A robot's main cable bundle rises through its hollow waist. Below, in the base, it lies in a spiral whose upper end must swing with the turning frame. This part carries that end.

Datum: the waist's axis, level with the frame's pad.
- Pad: centre 52 mm from the axis, two M6 threads 16 apart, across the radius.
- Bundle: 25 mm thick, on the axis.
- Tube round it: 62 mm bore, from 3 to 183 mm below the pad. The part must be fitted upward through it.
- Clamp block, 50 × 30 × 36 mm: hangs under a face 234 mm below the pad, 95 mm from the axis on the pad's side, by two M6 screws 33 apart along the radius.
- Bosses in the base end 224 mm below the pad.
- Allow 50 N of cable drag, across the radius. Damp air; 400 a year.

A bent strip can do all of this: a lip on the pad, an upright beside the bundle and a foot running back outward under the base's top. I laser-cut it from 6 mm mild steel and zinc-plate it against the damp.

The tube sets the width. The lip's end and the upright span 47.5 mm, and with a 36 mm strip the diagonal is 59.6 mm, which just passes the 62 mm bore. In place, the upright stands 1 mm off the bundle and about 4.5 mm off the tube.

The two bends have 6 mm inner radii. The foot's upper side passes 4 mm under the bosses, and it reaches far enough to back the whole clamp block. Its M6 threads are tapped straight through the 6 mm.

With 50 N at the clamp, 255 mm below the lip, the lip is twisted by 12.8 N·m, about 33 MPa. That is low enough for a part that swings all day.

The model, in CadQuery:

```python
"""Trunk carrier. The origin is the middle of the pad's face; x runs to the waist's axis, 52 mm away, and z runs up.

TRUNK_PAD and TRUNK_FOOT_Z are measured from the waist's axis and the floor.
"""

import cadquery as cq

CLEAR = {3: 3.4, 4: 4.5, 5: 5.5, 6: 6.6, 8: 9, 10: 11, 12: 13.5, 16: 18.5}
CLAMP_BLOCK = (50, 30, 36)
CLAMP_PITCH = 33
TRUNK_BUNDLE = 25

TRUNK_PAD = cq.Vector(-52, 0, 311)
TRUNK_STRIP = (36, 6)
TRUNK_CLAMP_R = 95
TRUNK_FOOT_Z = 77
TRUNK_PAD_PITCH = 16

TRUNK_KNEE, TRUNK_SIDE = 2 * TRUNK_STRIP[1], TRUNK_BUNDLE / 2 + 1  # outer radius of the bends; from the axis to the upright
TRUNK_CLAMP_X = -TRUNK_PAD.x - TRUNK_CLAMP_R


def make_trunk_carrier():
    width, thickness = TRUNK_STRIP
    inner = TRUNK_KNEE - thickness
    lip_end = -9
    foot_end = TRUNK_CLAMP_X - CLAMP_BLOCK[0] / 2 - 1
    upright = -TRUNK_PAD.x - TRUNK_SIDE
    foot = TRUNK_FOOT_Z - TRUNK_PAD.z

    part = (
        cq.Workplane("XZ", origin=(0, width / 2, 0))
        .moveTo(lip_end, 0)
        .lineTo(lip_end, thickness)
        .lineTo(upright - TRUNK_KNEE, thickness)
        .tangentArcPoint((TRUNK_KNEE, -TRUNK_KNEE))
        .lineTo(upright, foot + TRUNK_KNEE)
        .tangentArcPoint((-TRUNK_KNEE, -TRUNK_KNEE))
        .lineTo(foot_end, foot)
        .lineTo(foot_end, foot + thickness)
        .lineTo(upright - TRUNK_KNEE, foot + thickness)
        .tangentArcPoint((inner, inner))
        .lineTo(upright - thickness, -inner)
        .tangentArcPoint((-inner, inner))
        .close()
        .extrude(width)
    )

    # the corners of the lip and the foot
    part = part.edges("|Z").filter(lambda e: e.Center().x < 0).fillet(6)

    pad_holes = (
        cq.Workplane("XY")
        .rarray(1, TRUNK_PAD_PITCH, 1, 2)
        .circle(CLEAR[6] / 2)
        .extrude(thickness)
    )
    clamp_taps = (
        cq.Workplane("XY", origin=(TRUNK_CLAMP_X, 0, foot))
        .rarray(CLAMP_PITCH, 1, 2, 1)
        .circle(6 / 2)
        .extrude(thickness)
    )
    return part.cut(pad_holes).cut(clamp_taps)


result = make_trunk_carrier()
```
